Hold the robot's battery down on bumpy ground. The pack rises into place from below on a floor hatch, so this part is fitted first and stays in the chassis.

Take the middle of the pack's underside as datum. The pack is 160 mm along the robot, 240 across, 85 high and weighs 3.6 kg. A soft foam pad, 6 mm thick when free, goes between the part and the pack, and should be squeezed to 4. Two upright M5 studs stand 135 mm either side across the robot, on ledges whose tops are at height 1.5.

The plug and fuse on top of the pack start 49 mm behind the middle. An electrics plate begins at height 103. Bumps throw the pack upward with up to twice its weight, 70 N. One per robot, 100 robots a year.

Since the pack enters from below, the strap can be a fixed bridge with no buckle. I fold it to a hat shape from 1.5 mm S235, laser-cut and powder-coated.

Its underside is at 89 mm, 4 mm over the pack, which squeezes the pad by a third. The legs are 243 mm apart inside, so the pack has 1.5 mm each side as it rises. The top ends at 90.5 mm, well below the electrics plate.

A width of 40 mm stays clear of plug and fuse. It is also enough for the load: 70 N spread over the span gives 70 x 243 / 8 = 2.1 N m, and in a section of 40 x 1.5 mm that is about 142 MPa, against 235.

The feet reach 22 mm outward, which leaves room for a nut beside each leg. Their 7 mm holes drop over the M5 studs even if the ledges are welded 1 mm out of place. A bare M5 nut doesn't seat on such a hole, though: its bearing face can be as small as 6.9 mm across, so only its corners would catch. So each nut gets a washer of 5.3 x 15 x 1.2 mm, which still laps the hole by almost 3 mm when the stud is 1 mm out, and which fits between the leg's bend and the end of the foot.

The model, in CadQuery:

```python
"""Battery strap."""

import cadquery as cq

SKIN = 1.5
FLOATING = {4: 5.5, 5: 7, 6: 8}  # clearance holes that meet a weldment
BATTERY = (160, 240, 85)
STRAP_W = 40
STRAP_FOOT = 22
PAD_GAP = 4

STRAP_REACH = BATTERY[1] / 2 + 2 * SKIN
STRAP_SCREWS = [(0, side * (STRAP_REACH + STRAP_FOOT / 2 + 1)) for side in (-1, 1)]
STRAP_RISE = BATTERY[2] + PAD_GAP + SKIN

# half of the bent section, from the middle of the top to the foot and back
half = (
    cq.Workplane("YZ")
    .moveTo(0, STRAP_RISE)
    .lineTo(STRAP_REACH - 2 * SKIN, STRAP_RISE)
    .tangentArcPoint((STRAP_REACH, STRAP_RISE - 2 * SKIN), relative=False)
    .lineTo(STRAP_REACH, 3 * SKIN)
    .tangentArcPoint((STRAP_REACH + SKIN, 2 * SKIN), relative=False)
    .lineTo(STRAP_REACH + STRAP_FOOT, 2 * SKIN)
    .lineTo(STRAP_REACH + STRAP_FOOT, SKIN)
    .lineTo(STRAP_REACH + SKIN, SKIN)
    .tangentArcPoint((STRAP_REACH - SKIN, 3 * SKIN), relative=False)
    .lineTo(STRAP_REACH - SKIN, STRAP_RISE - 2 * SKIN)
    .tangentArcPoint((STRAP_REACH - 2 * SKIN, STRAP_RISE - SKIN), relative=False)
    .lineTo(0, STRAP_RISE - SKIN)
    .close()
    .extrude(STRAP_W / 2, both=True)
)

# each nut sits on a washer 5.3 x 15 x 1.2
holes = (
    cq.Workplane("XY", origin=(0, 0, SKIN))
    .pushPoints(STRAP_SCREWS)
    .circle(FLOATING[5] / 2)
    .extrude(SKIN)
)

strap = half.mirror("XZ", union=True).cut(holes)

result = strap
```
